This part closes a hollow ABS block of a magnetic puzzle, permanently, and keeps three magnets in place. Origin: middle of the block's long outer side; y runs toward its right-angled corner, z into the block.

The shell offers a ledge at z = 1.48, from 3.1 to 4.3 mm inside the two 60 mm short sides, and a wall along the long side from y = 0.2 to 1.4, starting at z = 1.48 too and running on into the block. From this wall a rib at x = 0 reaches out to y = 3.4; its end toward the lid is at z = 7.68. Tapes 0.08 mm thick will cover 15 mm from each short side, and a 0.1 mm film goes over everything, finishing at z = 0.

Carry a 6 × 3 mm disc, axis along y, centred at x = 0, z = 4.48, front face at y = 1.5. Two 8 × 3 mm discs lie in shell wells, tilted 45°; the centres of their backs are at (±5.6, 5.6, 16.1). Stop them leaving. A thumb presses with 100 N. Yearly need: 3.6 million.

The shell is ABS, so the lid is too, and the joint is an ultrasonic weld. It is injection moulded: a 1.3 mm plate with 0.2 mm of play in the rebate and a 0.3 mm energy director round its edge. Two lugs locate it behind the long wall.

Jaws 5.9 mm apart grip the 6 mm disc, with a lead-in at their tops. The shell's rib, 0.2 mm above the disc, shuts it in. Behind it stands a fin in three runs. The middle run backs this disc; the two wings slope at 45° and pass 0.2 mm behind the tilted discs.

The fin also stiffens the plate against the thumb. Its wings run out to nothing 5 mm from the block's short sides, just short of the ledge, so that no step concentrates stress, and its root has a 0.3 mm radius.

Outside, a panel raised by 0.08 mm starts 15.5 mm from the short sides. It guides the tapes and brings the film level. The gate sits in a 0.4 mm dimple that the tape hides.

The part in CadQuery (millimetres):

```python
"""Lid.

The closed puzzle is a cube. A block's long side lies on a seam, its two short sides on the cube's edges, where the hinges are.
The seam magnet is the 6 mm disc; the hinge magnets are the two tilted 8 mm discs.
"""

from math import radians, sqrt, tan
import cadquery as cq

EDGE = 60
HALF = EDGE / 2
SLANT = EDGE / sqrt(2)  # half a seam; also from a hinge to the cube's centre
FILM = 0.1
TAPE = 0.08
SKIN = TAPE + FILM
SEAM_MARGIN = 0.7  # dark rim beside a seam
TAPE_W, TAPE_PLAY = 15, 0.5  # each leaf from the cube's edge, and the room beside it
SET_BACK = 0.2  # of an inner wall from the plane between two blocks
WALL, LID_T = 1.2, 1.3
LEDGE_Z = SKIN + LID_T
REBATE = 3
LID_PLAY = 0.2
LID_SEAM = 0.45  # the lid's long edge, from the seam
LID_R = 0.8
DRAFT = 4  # rebate, lid and wells
RIDGE_IN, RIDGE_W, RIDGE_H = 0.5, 0.35, 0.3  # energy director: from the lid's edge, foot, height
RIB, RIB_DRAFT = 0.95, 0.5  # at the top
LUG_X, LUG_L, LUG_H = 20, 8, 1.5
DIMPLE_AT, DIMPLE_R, DIMPLE_H = (8, 20), 1.5, 0.4  # sinks the lid's gate under tape and film
SEAM_MAGNET_D = 6
MAGNET_T = 3
MAGNET_PLAY = 0.2
POCKET = 0.2  # how deep the hinge magnets' wells are sunk into the shell's wall
FIN_L, FIN_H, FIN_ROOT_R = 18, 14.5, 0.3
TAIL_END, TAIL_H, TAIL_R = 5, 2.4, 15  # a wing's run-out: its tip from a cube's edge, its height and its blend
JAW_W, JAW_H, JAW_LEAD = 2, 5, 0.3  # for a stock 6 mm disc magnet
JAW_GRIP = 0.05  # each jaw is drawn so far into the disc


def lid_outline(z, from_seam, from_edges, radius=LID_R):
    """Rounded triangle at height z, with its sides drawn in from the seam and the cube's edges."""
    base = from_seam + radius
    tip = SLANT - (from_edges + radius) * sqrt(2)
    x = tip - base
    return (
        cq.Workplane("XY", origin=(0, 0, z))
        .polyline([(-x, base), (x, base), (0, tip)])
        .close()
        .offset2D(radius)
    )


def fins():
    """One rib in three runs: the middle backs the seam magnet, and each wing shuts a hinge magnet in its well."""
    half_root = RIB / 2 + FIN_H * tan(radians(RIB_DRAFT))
    back = SET_BACK + WALL + MAGNET_T + MAGNET_PLAY + half_root
    reach = back + FIN_L / sqrt(2)
    top = HALF - (SET_BACK + WALL - POCKET + MAGNET_T + MAGNET_PLAY) * sqrt(2)  # where both wings' slopes would meet
    knee = LEDGE_Z + TAIL_H
    bend = 2 * RIB * tan(radians(45 / 2))  # from a corner to the ends of its arc, of radius 2 * RIB
    slant = bend / sqrt(2)
    rib = (
        cq.Workplane("XY", origin=(0, 0, LEDGE_Z))
        .moveTo(-reach, reach)
        .lineTo(-back - slant, back + slant)
        .tangentArcPoint((-back + bend, back), relative=False)
        .lineTo(back - bend, back)
        .tangentArcPoint((back + slant, back + slant), relative=False)
        .lineTo(reach, reach)
        .offset2D(half_root)
        .extrude(FIN_H, taper=RIB_DRAFT)
    )
    # Each wing slopes past its magnet and runs out beside the ledge, with no step for a crack to start at
    run_out = (
        cq.Workplane("XZ", origin=(0, RIB, 0))
        .polyline([(0, top), (top - knee, knee), (HALF - TAIL_END, LEDGE_Z), (HALF, LEDGE_Z), (HALF, top)])
        .close()
        .extrude(2 * RIB)
        .edges(cq.selectors.NearestToPointSelector((top - knee, 0, knee)))
        .fillet(TAIL_R)
    )
    for turn in (45, 135):
        rib = rib.cut(run_out.rotate((0, 0, 0), (0, 0, 1), turn))
    return rib


behind_wall = SET_BACK + WALL + LID_PLAY
lid = lid_outline(SKIN, LID_SEAM, REBATE + LID_PLAY).extrude(LID_T, taper=DRAFT)

# panel that guides the two tapes and carries the face film level with them
panel = lid_outline(SKIN, SEAM_MARGIN, TAPE_W + TAPE_PLAY).extrude(-TAPE, taper=DRAFT)

# energy director as moulded, 0.3 into the ledge that it melts into
ridge = (
    cq.Workplane("YZ", origin=(0, LID_SEAM + RIDGE_IN, LEDGE_Z))
    .polyline([(-RIDGE_W / 2, 0), (RIDGE_W / 2, 0), (0, RIDGE_H)])
    .close()
    .sweep(
        lid_outline(LEDGE_Z, LID_SEAM + RIDGE_IN, REBATE + LID_PLAY + RIDGE_IN, LID_R - RIDGE_IN),
        transition="transformed",
    )
)

# lugs that locate the lid behind the seam wall
lugs = (
    cq.Workplane("XY", origin=(0, behind_wall + RIB / 2, LEDGE_Z))
    .rarray(2 * LUG_X, 1, 2, 1)
    .rect(LUG_L, RIB)
    .extrude(LUG_H)
)

# jaws that grip the seam magnet, with a lead-in
root = RIB + JAW_H * tan(radians(RIB_DRAFT))
jaw = (
    cq.Workplane("XZ", origin=(SEAM_MAGNET_D / 2 - JAW_GRIP, behind_wall, LEDGE_Z))
    .polyline([(0, 0), (root, 0), (RIB, JAW_H), (JAW_LEAD, JAW_H), (0, JAW_H - 2 * JAW_LEAD)])
    .close()
    .extrude(-JAW_W)
)

lid = lid.union(panel).union(ridge).union(lugs).union(jaw).union(jaw.mirror("YZ"))
lid = lid.union(fins())  # they also stiffen the lid against a thumb's press
floor = max(lid.faces("|Z").vals(), key=lambda face: face.Area())
fin_root = max(floor.innerWires(), key=lambda wire: wire.Length())
lid = lid.newObject(fin_root.Edges()).fillet(FIN_ROOT_R)

# gate dimple, with the wall kept even
dimple = cq.Workplane(
    obj=cq.Solid.makeCone(DIMPLE_R, DIMPLE_R / 2, DIMPLE_H, cq.Vector(*DIMPLE_AT, LEDGE_Z))
)
lid = lid.union(dimple).cut(dimple.translate((0, 0, -LID_T)))

result = lid
```
